Datum: centreline at the neck end; y to the tail, x to the bass, mm. This soundboard must ring freely, yet carry a bridge that the strings pull with 700 N, 11 mm above its face.

- Edge: 2.5 inside an outline of a straight to x = 35, arcs (radius/turn) 95/25°, 71/66°, 240/19°, 54/−65°, 168/54°, 99/54°, 175/27°, and a straight to the centreline; mirrored.
- Neck tenon: 34 wide, to y = 13, hidden by a 55 wide fingerboard.
- Six bridge pins: 4.9 diameter here, pitch 10.4, y = 329.5; each string needs 2.3, centred 1.8 nearer the neck.
- Pickup lead: 2.5, at (32, 319).
- Inlays, 0.8 thick: a line 1.4 wide, 5.55 inside the outline; a ring, bore 94.2 centred at y = 173, outside 108.8 x 117.8 centred at y = 178.

Braces go underneath. Humidity 40 to 60%. 2,000 yearly.

Spruce is stiff along the grain for its mass, which is what a soundboard needs. Two matched boards are joined into a panel, 2.8 mm thick, and routed. It is left flat to keep the bracing simple, at the price of having no dome to take up shrinkage.

The inlay grooves are 0.8 mm deep and leave 2.0 mm of wood. Their walls stand 0.05 mm off the line and 0.1 mm off the ring, for glue. The soundhole, 87 mm across, sits inside the 94 mm bore of the ring's groove with 3.5 mm of spruce between them, and its edge is rounded to 1 mm.

At the neck a notch 40 mm wide, reaching y = 24, clears the tenon and stays hidden under the fingerboard. The pin holes are 5.1 mm, so the pins pass freely and do not wedge the soft spruce apart. The panel is glued on oversize and trimmed on the closed box. Varnish leaves the glue faces bare.

CAD program (CadQuery, mm):

```python
"""Top."""

from math import copysign, cos, radians, sin, tan
import cadquery as cq

rim_arcs = [(95, 25), (71, 66), (240, 19), (54, -65), (168, 54), (99, 54), (175, 27)]  # radius and turn, neck to tail
neck_flat = 35
top_t = 2.8
side_t = 2.5
inlay_t = 0.8
purfling_inset = 5.5
purfling_w = 1.5
soundhole_y, soundhole_d, soundhole_r = 173, 87, 1
rosette_bore, rosette_w, rosette_l, rosette_shift = 94, 109, 118, 5
top_notch_w = 40
top_notch_l = 24
bridge_y = 298.5
bridge_h = 7
saddle_y = 19.1
saddle_slant = 2.5
lead_d = 2.5
lead_x = 32
pin_y = 31
pin_pitch = 10.4
pin_d = 5.4
pin_taper = 5
string_way = 2.3
string_way_y = -1.8


def rim_line(inset):
    """The bass half of the outline, inset from the edge and closed along the centre line."""
    line = cq.Workplane("XY").moveTo(0, inset).lineTo(neck_flat, inset)
    x, y, heading = neck_flat, inset, 0
    for radius, turn in rim_arcs:
        r = copysign(radius, turn) - inset
        cx, cy = x - r * sin(heading), y + r * cos(heading)
        middle = heading + radians(turn) / 2
        heading += radians(turn)
        x, y = cx + r * sin(heading), cy - r * cos(heading)
        line = line.threePointArc((cx + r * sin(middle), cy - r * cos(middle)), (x, y))
    return line.lineTo(0, y).close()


def pin_diameter(depth):
    return pin_d - 2 * depth * tan(radians(pin_taper / 2))


def pin_hole(depth):
    return round(pin_diameter(depth) + 0.3, 1)


pin_at = [((k - 2.5) * pin_pitch, pin_y) for k in range(6)]
way_at = [(x, y + string_way_y) for x, y in pin_at]
lead_at = (lead_x * cos(radians(saddle_slant)), saddle_y + lead_x * sin(radians(saddle_slant)))


def outline(inset, thickness):
    return rim_line(inset).extrude(-thickness).mirror("YZ", union=True)


def make_rosette():
    return (
        cq.Workplane("XY", origin=(0, soundhole_y, 0))
        .moveTo(0, rosette_shift)
        .ellipse(rosette_w / 2, rosette_l / 2)
        .moveTo(0, 0)
        .circle(rosette_bore / 2)
        .extrude(-inlay_t)
    )


def make_purfling():
    return outline(purfling_inset, inlay_t).cut(outline(purfling_inset + purfling_w, inlay_t))


# Routed from a panel of two matched boards; glued on oversize and trimmed on the closed box; flat instead of slightly domed
notch = cq.Workplane("XY").box(top_notch_w, 2 * top_notch_l, 4 * top_t).edges("|Z").fillet(3.5)
soundhole = cq.Workplane("XY", origin=(0, soundhole_y, 0)).circle(soundhole_d / 2).extrude(-top_t)
top = (
    outline(side_t, top_t)
    .cut(notch)
    .cut(make_rosette())
    .cut(make_purfling())
    .cut(soundhole)
    .edges("%CIRCLE")
    .filter(lambda e: abs(e.radius() - soundhole_d / 2) < 1e-3 and e.Center().z > -top_t / 2)
    .fillet(soundhole_r)
)
for places, d in ((pin_at, pin_hole(bridge_h)), (way_at, string_way), ([lead_at], lead_d)):
    holes = cq.Workplane("XY", origin=(0, bridge_y, 0)).pushPoints(places).circle(d / 2).extrude(-top_t)
    top = top.cut(holes)

result = top
```
